A hand-wound reel stores 250 m of 12 mm tether, and this is the barrel it is wound on. The drum's two flanges stand 388 mm apart and are 450 mm across. Four tie rods of 16 mm join them, centred 111 mm from the axis at 45 degrees and every quarter turn. Each rod has one radial M5 thread 30 mm from an end, alternately left and right, and the barrel must drive the rods through these. The tether's inner end comes from a clamp on the axis, which ends 150 mm from the left flange, and has to reach the first turn. A sealed probe with a 9.8 mm body must sit under the middle of the winding, where it gets hottest; it cuts the power at 55 °C. A haul of 450 N on the outermost turn, at 222 mm radius, is the worst load. Salt spray, 40 a year.

PVC pipe of 250 mm is a stock size, doesn't corrode and needs only sawing, drilling and a little filing. With a 6 mm wall its bore rests on all four tie rods, which back it up from inside.

It is cut to 386 mm, stands against the right flange and leaves a gap of 2 mm at the left one. Four countersunk M5 holes match the rods' threads, two near each end, and the left two are 2 mm longer along the barrel than across it. The heads lie just below the surface, so they can't chafe the tether.

The haul gives 450 × 0.222 = 100 N m. The lock holds the drum by its left flange and the crank by its right one, and the pair of screws near the held flange takes nearly all of it: about 100 / (2 × 0.125) = 400 N at each screw, and 400 / (5 × 6) = 13 MPa on the pipe's wall. PVC yields at about 50 MPa, and at about half that at 55 °C. With all four screws near the right end, the rods alone would have to carry the haul over 358 mm to the lock. That is 100 / (4 × 0.111) = 225 N on each rod and about 40 N m at each of its ends, too much for one M6 screw in a plastic flange.

The gap is there because the pipe grows with heat. From 20 to 55 °C it lengthens by 386 × 35 × 0.00007 = 0.95 mm and the aluminium rods by only 0.3 mm. A pipe that filled the gap between the flanges, with tight screws in round holes near both ends, would have no room for the difference of 0.6 mm. This one is held lengthwise by the right pair of screws only, which are tight. Its left end slides along the rods and still clears the flange by more than 1 mm. At the left pair, 328 mm from the right one, it moves by 328 × 35 × (0.00007 - 0.000023) = 0.54 mm, and the longer holes allow 1 mm either way. The left screws are set with thread-locker and turned back an eighth of a turn from tight, which is 0.1 mm. So they drive the barrel round without clamping it, and their heads stay below the surface.

The tether comes out through a slot 25 mm wide and 60 mm long, which runs round the barrel with its middle 24 mm from the right end. That is far enough from its clamp for an easy bend, and the first turn starts close to the flange. Where the tether lies down on the barrel, a round 25 mm hole would bend it to a radius of about 18 mm over a sharp rim, and a 12 mm cable needs at least four diameters, 48 mm. A bend of 48 mm takes up about 47 mm of the slot's length. The slot is drilled at both ends and sawn out between, and its rims are rounded to 2 mm. The probe's 10 mm hole is on the opposite side, midway between the flanges.

CAD program (FreeCAD, mm):

```python
"""Drum core."""

import math
import FreeCAD as App
import Part
from FreeCAD import Vector

CLEAR = {3: 3.4, 4: 4.5, 5: 5.5, 6: 6.6, 8: 9}
COUNTERSINK = 11.2
PACK_X = (-211, 177)
CORE_D = 250
CORE_WALL = 6
TIE_D = 16
TIE_R = CORE_D / 2 - CORE_WALL - TIE_D / 2
CORE_PLAY = 2  # gap at the left flange, and extra length of the left screws' holes: the pipe can grow with heat
CORE_SCREW, CORE_SINK = 30, 0.3  # one sunk screw in each tie rod drives the core, two at either end


def facing(point, way, x):
    """A place whose z points along way."""
    way, x = Vector(*way), Vector(*x)
    return App.Placement(Vector(*point), App.Rotation(x, way.cross(x), way, "ZXY"))


def polar(r, angle):
    return r * math.cos(math.radians(angle)), r * math.sin(math.radians(angle))


def circle_of(r, count, first=0):
    return [polar(r, first + k * 360 / count) for k in range(count)]


def slot(length, width, z=0):
    """Outline of a slot along x, with its overall length."""
    r = width / 2
    x = length / 2 - r
    return Part.Wire([
        Part.LineSegment(Vector(-x, -r, z), Vector(x, -r, z)).toShape(),
        Part.Arc(Vector(x, -r, z), Vector(x + r, 0, z), Vector(x, r, z)).toShape(),
        Part.LineSegment(Vector(x, r, z), Vector(-x, r, z)).toShape(),
        Part.Arc(Vector(-x, r, z), Vector(-x - r, 0, z), Vector(-x, -r, z)).toShape(),
    ])


TIES = circle_of(TIE_R, 4, 45)
PACK_W = PACK_X[1] - PACK_X[0]
CORE_SLOT_AT = facing((0, 0, PACK_W / 2 - 24), (0, 1, 0), (1, 0, 0))
CORE_SLOT, SLOT_RIM = (60, 25), 2  # long way round the barrel, so that the tether lies down in an easy bend
THERMOSTAT_D = 10
TIE_RODS = [
    App.Placement(Vector(x, y, 0), App.Rotation(Vector(0, 0, 1), math.degrees(math.atan2(y, x))))
    * App.Placement(Vector(0, 0, 0), App.Rotation(Vector(1, 0, 0), 180 * k))
    for k, (x, y) in enumerate(TIES)
]  # every other one lies end for end
TIE_HOLE = facing((TIE_D / 2, 0, PACK_W / 2 - CORE_SCREW), (1, 0, 0), (0, 0, 1))  # its x lies along the rod
CORE_SCREWS = [at * TIE_HOLE * App.Placement(Vector(0, 0, CORE_WALL), App.Rotation()) for at in TIE_RODS]
CORE_COUNTERSINK = COUNTERSINK + 2 * CORE_SINK

# cutter for a countersunk hole that lets the pipe slide along x
# the countersink's flanks slope at 45 degrees, from inside the screw's hole to above the surface
long_hole = Part.makeLoft(
    [slot(CORE_COUNTERSINK + 2 * z + CORE_PLAY, CORE_COUNTERSINK + 2 * z, z) for z in (-4, 1)], True, True
)
long_hole = long_hole.fuse(
    Part.Face(slot(CLEAR[5] + CORE_PLAY, CLEAR[5])).extrude(Vector(0, 0, -2 * CORE_WALL))
)

# cutter for a round countersunk hole
round_hole = Part.makeCone(CORE_COUNTERSINK / 2 - 4, CORE_COUNTERSINK / 2 + 1, 5, Vector(0, 0, -4))
round_hole = round_hole.fuse(
    Part.makeCylinder(CLEAR[5] / 2, 2 * CORE_WALL, Vector(0, 0, -2 * CORE_WALL))
)

bottom = Vector(0, 0, CORE_PLAY - PACK_W / 2)
core = Part.makeCylinder(CORE_D / 2, PACK_W - CORE_PLAY, bottom)
core = core.cut(Part.makeCylinder(CORE_D / 2 - CORE_WALL, PACK_W - CORE_PLAY, bottom))
core_slot = Part.Face(slot(*CORE_SLOT)).extrude(Vector(0, 0, CORE_D))
core = core.cut(core_slot.transformed(CORE_SLOT_AT.toMatrix()))

# the slot's rims, outside and inside, without the straight edges through the wall
rims = [
    e for e in core.Edges
    if not isinstance(e.Curve, (Part.Line, Part.LineSegment)) and e.CenterOfMass.y > CORE_D / 2 - 2 * CORE_WALL
]
core = core.makeFillet(SLOT_RIM, rims)

core = core.cut(Part.makeCylinder(THERMOSTAT_D / 2, CORE_D, Vector(0, 0, 0), Vector(0, -1, 0)))
for at in CORE_SCREWS[::2]:  # the right pair holds the pipe lengthwise
    core = core.cut(round_hole.transformed(at.toMatrix()))
for at in CORE_SCREWS[1::2]:  # the left pair only drives it round
    core = core.cut(long_hole.transformed(at.toMatrix()))

result = core
Part.show(result)
```
